A toy astronaut needs a friendly face whose eyes glow behind a clear visor. Places are from the head's centre, depths forward from the head's seam. The visor's inner surface is a spheroid, 42.7 mm in radius and 35.2 mm deep, around an opening that reaches 34.4 mm to each side, 11.1 up and 36 down. This piece must keep the visor in place all round.

Two bosses for 2.6 mm screws end 6.1 mm ahead of the seam, 27 mm off the middle and 16 up. Two ribs stand 4.4 mm ahead, 21 off and 33 down, ready to back its lower edge. Two 5 mm LEDs, 8.6 mm long with a 5.8 mm flange, are fitted from behind. A press of 110 N on the visor must not push the face in. Yearly need: 100,000.

One moulding can be face, lamp holder and the visor's backing. I use ABS without pigment, so that it looks white and still lets light through.

Its rim follows the visor's inner surface with 0.04 mm of play, and so traps it. Two tabs, 1.6 mm thick, take the screws at the top. Below, the rim ends 0.1 mm in front of the ribs, which take a push.

Inside the rim the face lies 1.7 mm behind the visor, with a 1.3 mm wall. The eyes, 13 × 20.5 mm, stand 1.1 mm proud and so stay about 0.6 mm off the visor. The smile is just as proud, and fine circuit lines stand 0.5 mm high. Moulded relief saves printing.

A tube with a 5.2 mm bore takes an LED behind each eye, and a drop of glue holds it there. The LED's tip stays about 3.5 mm behind the wall. The bore keeps its light to a spot about 5 mm wide; only the plastic spreads it over the rest of the eye, which glows more weakly. Between tube and visor the plastic is only 1.4 mm thick.

The part in CadQuery (millimetres):

```python
"""Face plate, drawn where it stands in the robot: the head's centre is at z = 172.5, its seam at y = 0, and the face looks toward -y."""

from itertools import accumulate
from math import atan2, degrees, hypot, radians, sqrt, tan
import cadquery as cq

DRAFT = 0.6
PASS_D = 2.8
HEAD_Z = 172.5
HEAD_R = 46
HEAD_DEPTH = 38.5
HEAD_WALL = 1.8
VISOR = [(0, 177.3), (4.8, 178.6), (10, 181.4), (16, 183.6), (22, 183.6), (28, 180.2), (32.5, 173), (34.4, 163.5), (33.2, 154.5), (28.5, 146.5), (21, 141), (12, 137.8), (0, 136.5)]
VISOR_WALL = 1.5
VISOR_FLANGE = 2
FACE_SUNK, FACE_WALL, FACE_BACK, FACE_BEVEL = 5, 1.3, -4.5, [(-1.4, -5.5), (0.7, -2.9)]
EYE_X, EYE_Z, EYE_WIDTH, EYE_HEIGHT, EYE_PROUD, RELIEF_BEVEL = 17, 169.3, 13, 20.5, 1.1, 0.45
SMILE_X, SMILE_Z, SMILE_RISE, SMILE_WIDTH, SMILE_CORNER, SMILE_PROUD = 17, 146.4, 3, 3, 1, 1.1  # the lower edge, at the middle
TRACES = [[(-30, 167.5), (-22, 167.5)], [(-27.5, 172.5), (-27.5, 167.5)], [(-25.3, 172.5), (-25.3, 167.5)],
          [(-12, 165), (-8, 169), (6.5, 169)], [(-7.3, 169), (-7.3, 171.5), (6.5, 171.5)], [(1.5, 171.5), (1.5, 176)], [(6.5, 177.5), (6.5, 143)],
          [(1, 165), (1, 151.2), (-1.6, 148.6)], [(3.7, 161), (3.7, 153.9), (1, 151.2)], [(-8.5, 165.5), (-8.5, 162), (-6, 159.5), (-6, 155), (-3, 152), (-3, 148.6)],
          [(-30, 157.5), (-6, 157.5)], [(-19, 157.5), (-19, 155)], [(-16.2, 151), (-16.2, 155), (-28, 155), (-28, 151), (-25.2, 148.2), (-20, 148.2), (-16.7, 151.5)],
          [(-20, 148.2), (-18.3, 146.5), (-14.2, 146.5), (-14.2, 149.5)], [(-12, 149), (-12, 145), (-5, 145), (-5, 147.5)], [(-15.5, 141.5), (-14, 143), (14, 143), (18, 147), (24.5, 147)],
          [(10.3, 149), (10.3, 160), (13.3, 163)], [(16.2, 151), (16.2, 160)], [(16.2, 153), (29, 153)], [(20, 161), (31, 161)]]  # circuit lines
TRACE_WIDTH, TRACE_PROUD, TRACE_PADS = 0.9, 0.5, [(6.5, 161.8, 5.6), (-6, 159.8, 2.6)]
FACE_SCREW_X = 27
FACE_SCREW_Z = 188.5
LED_SEAT_Y = -19


def rod(start, length, d, draft):
    """A pin or hole of diameter d at start, which narrows toward -y by the draft."""
    return cq.Workplane(obj=cq.Solid.makeCone(d / 2, d / 2 - length * tan(radians(draft)), length, cq.Vector(*start), cq.Vector(0, -1, 0)))


def outline(half, grow, depth):
    """A closed curve as seen from the front, from the (x, z) of its +x half, clockwise from the top; depth(x, z) gives its y."""
    points = [*half, *((-x, z) for x, z in half[-2:0:-1])]
    around = list(zip(points[-1:] + points[:-1], points, points[1:] + points[:1]))
    grown = [(x - grow * (b[1] - a[1]) / hypot(b[0] - a[0], b[1] - a[1]), z + grow * (b[0] - a[0]) / hypot(b[0] - a[0], b[1] - a[1])) for a, (x, z), b in around]
    run = [0, *accumulate(hypot(b[0] - p[0], b[1] - p[1]) for _, p, b in around)]
    return cq.Wire.assembleEdges([cq.Edge.makeSpline([cq.Vector(x, depth(x, z), z) for x, z in grown], periodic=True, parameters=run)])


def prism(half, grow, back, front, draft=DRAFT):
    """An outline drawn forward from y = back, where it is grown, to y = front; it narrows by the draft."""
    lean = abs(front - back) * tan(radians(draft))
    return cq.Workplane(obj=cq.Solid.makeLoft([outline(half, grow, lambda x, z: back), outline(half, grow - lean, lambda x, z: front)], True))


def helmet(offset):
    """The head's spheroid, offset outward, with its poles at the sides and its seam line at the rear."""
    r, depth = HEAD_R + offset, HEAD_DEPTH + offset
    ball = cq.Solid.makeSphere(r, angleDegrees1=-90, angleDegrees2=90, angleDegrees3=360)
    return cq.Workplane(obj=ball.transformGeometry(cq.Matrix([[0, 0, 1, 0], [depth / r, 0, 0, 0], [0, 1, 0, HEAD_Z]])))


def on_helmet(offset):
    return lambda x, z: -(HEAD_DEPTH + offset) * sqrt(1 - (hypot(x, z - HEAD_Z) / (HEAD_R + offset)) ** 2)


def visor_band(steps, first, last):
    """A body that follows the visor's opening over the helmet, between two flat ends (grow, y)."""
    ends = [outline(VISOR, grow, lambda x, z, y=y: y) for grow, y in (first, last)]
    return cq.Workplane(obj=cq.Solid.makeLoft([ends[0], *(outline(VISOR, grow, on_helmet(up)) for grow, up in steps), ends[1]], True))


def eye(side):
    return (
        cq.Workplane("XZ", origin=(side * EYE_X, -15, EYE_Z))
        .ellipse(EYE_WIDTH / 2 + 0.3, EYE_HEIGHT / 2 + 0.3)
        .workplane(offset=25)
        .ellipse(EYE_WIDTH / 2 - 0.3, EYE_HEIGHT / 2 - 0.3)
        .loft(ruled=True)
    )


def relief(shape, proud):
    """A feature that stands proud of the face, with a bevelled edge."""
    return shape.intersect(helmet(proud - FACE_SUNK)).faces("<Y").edges().chamfer(RELIEF_BEVEL)


# The rim lies 0.04 behind the visor and traps it against the helmet
face = helmet(-HEAD_WALL - VISOR_WALL - 0.04).intersect(prism(VISOR, VISOR_FLANGE - 0.1, FACE_BACK, -45))
face = face.cut(visor_band(FACE_BEVEL, (FACE_BEVEL[0][0], -7), (FACE_BEVEL[-1][0], -46)).cut(helmet(-FACE_SUNK)))
for side in (-1, 1):
    face = face.union(relief(eye(side), EYE_PROUD))

low_x, low_z = SMILE_X + 0.5, SMILE_Z
high_x, high_z = SMILE_X - 0.3, SMILE_Z + SMILE_WIDTH
smile = (
    cq.Workplane("XZ", origin=(0, -14, 0))
    .moveTo(-low_x, low_z + SMILE_RISE)
    .threePointArc((0, low_z), (low_x, low_z + SMILE_RISE))
    .lineTo(high_x, high_z + SMILE_RISE)
    .threePointArc((0, high_z), (-high_x, high_z + SMILE_RISE))
    .close()
    .extrude(26)
    .edges("|Y")
    .fillet(SMILE_CORNER)
)
face = face.union(relief(smile, SMILE_PROUD))

traces = cq.Sketch()
for line in TRACES:
    for (x0, z0), (x1, z1) in zip(line, line[1:]):
        traces.push([((x0 + x1) / 2, (z0 + z1) / 2)]).slot(hypot(x1 - x0, z1 - z0), TRACE_WIDTH, degrees(atan2(z1 - z0, x1 - x0))).clean()
for x, z, d in TRACE_PADS:
    traces.push([(x, z)]).circle(d / 2).clean()
traces.reset()
face = face.union(cq.Workplane("XZ", origin=(0, -14, 0)).placeSketch(traces).extrude(26).intersect(helmet(TRACE_PROUD - FACE_SUNK)))
face = face.cut(helmet(-FACE_SUNK - FACE_WALL).intersect(prism(VISOR, 0.5, FACE_BACK + 1, -44)))

# Lamp holders and screw tabs
for side in (-1, 1):
    seat = (side * EYE_X, LED_SEAT_Y, EYE_Z)
    face = face.union(rod(seat, 15, 7.3, -DRAFT).intersect(helmet(-FACE_SUNK - 0.6)))
    face = face.cut(rod(seat, 15, 5.2, DRAFT).intersect(helmet(-FACE_SUNK - 0.3)))
for side in (-1, 1):
    tab = (
        cq.Workplane("XZ", origin=(side * (FACE_SCREW_X - 1.5), FACE_BACK, FACE_SCREW_Z - 3))
        .slot2D(2 * hypot(1.5, 3) + 6, 6, degrees(atan2(3, side * 1.5)))
        .extrude(1.6)
        .cut(prism(VISOR, 1, 0, -10))
    )
    screw = cq.Workplane("XZ", origin=(side * FACE_SCREW_X, 0, FACE_SCREW_Z)).circle(PASS_D / 2).extrude(8)
    face = face.union(tab).cut(screw)

result = face
```
